Toy carriages couple by magnets, and this part holds one magnet on the chassis end and touches the next carriage. Distances are from the chassis end face.

- A brass cup, 7.5 mm outside with a 0.4 mm wall, stands on the face and is open at 4.7 mm. This part must shut it.
- In the cup lies a ring magnet with a 3.2 mm bore. The cup's floor has a 3.2 mm hole.
- The chassis is beech, with a 2.4 mm hole, 22 mm deep, in its end grain.
- The outer end lies 6.5 to 8 mm out, carries the magnet's flux, and keeps touching its like when each carriage turns 27° either way.
- It must stay in under 90 N, straight or sideways, and a 0.34 N m twist: a loose magnet can be swallowed.
- Chewed and wiped damp.
- 40,000 a year, two per carriage.

One headed nail can close the cup, carry the flux and anchor the lot. It has to be magnetic, so I use C10C steel, cold headed, with rolled rings, barrel polished and nickel plated.

The head is 7.5 mm across, flush with the cup, and 2.2 mm high, so it ends at 6.9 mm. Its dome has a radius of about 5.4 mm and reaches some 40° from the axis, enough for the 27° turn.

End grain grips poorly, so the shank is long: 25 mm, with 20.3 mm in the wood and 1.7 mm of hole left beyond the tip. It is 3 mm thick, which passes the magnet with clearance. Sideways, 90 N at the head's rim gives 90 × 5.4 / 2.65 = 183 MPa.

Near the tip are four square-edged rings over a 2.6 mm core. The wood closes in behind them against a pull, and their grooves carry epoxy, which also resists the twist. Both holds need testing on samples.

The model, in FreeCAD:

```python
"""Coupler nail. Ring-shank nail whose head shuts the cup; its dome is the pole that meets the next carriage."""

import math

import FreeCAD as App
import Part
from FreeCAD import Vector

SHANK_D, CORE_D = 3, 2.6  # over and between the rings; the core too is tight in its hole
RINGS, RING_W, GROOVE_W = 4, 0.4, 1.3
RING_PITCH = RING_W + GROOVE_W
TIP_L, TIP_TAPER = 1, 0.4  # lead-in
HEAD_CORNER_R = 0.2
NAIL_HEAD_D, NAIL_HEAD_H, NAIL_DOME_H = 7.5, 2.2, 1.5
NAIL_L = 25


def edges_at(shape, z):
    """Edges centred at height z."""
    return [e for e in shape.Edges if abs(e.CenterOfMass.z - z) < 0.01]


def headed_blank(length, head_d, head_h, dome_h, rim_r):
    """Domed head on z = 0 and a pointed shank toward -z."""
    shank, head, rim = SHANK_D / 2, head_d / 2, head_h - dome_h
    dome_r = (head**2 + dome_h**2) / (2 * dome_h)
    dome_mid = Vector(head / 2, 0, head_h - dome_r + math.sqrt(dome_r**2 - (head / 2) ** 2))
    top = Vector(0, 0, head_h)
    rim_point = Vector(head, 0, rim)
    outline = Part.makePolygon([
        top,
        Vector(0, 0, -length),
        Vector(shank - TIP_TAPER, 0, -length),
        Vector(shank, 0, TIP_L - length),
        Vector(shank, 0, 0),
        Vector(head, 0, 0),
        rim_point,
    ])
    dome = Part.Arc(rim_point, dome_mid, top).toShape()
    profile = Part.Face(Part.Wire(outline.Edges + [dome]))
    blank = profile.revolve(Vector(0, 0, 0), Vector(0, 0, 1), 360)
    blank = blank.makeFillet(rim_r, edges_at(blank, rim))
    return blank.makeFillet(HEAD_CORNER_R, edges_at(blank, 0))


def ring_backs(length):
    """z of each ring's back, where a groove begins."""
    return [TIP_L + RING_W + i * RING_PITCH - length for i in range(RINGS)]


def nail_blank():
    return headed_blank(NAIL_L, NAIL_HEAD_D, NAIL_HEAD_H, NAIL_DOME_H, HEAD_CORNER_R)


def groove(z):
    outer = Part.makeCylinder(SHANK_D / 2 + 1, GROOVE_W, Vector(0, 0, z))
    core = Part.makeCylinder(CORE_D / 2, GROOVE_W, Vector(0, 0, z))
    return outer.cut(core)


result = nail_blank()
for z in ring_backs(NAIL_L):
    result = result.cut(groove(z))

Part.show(result)
```
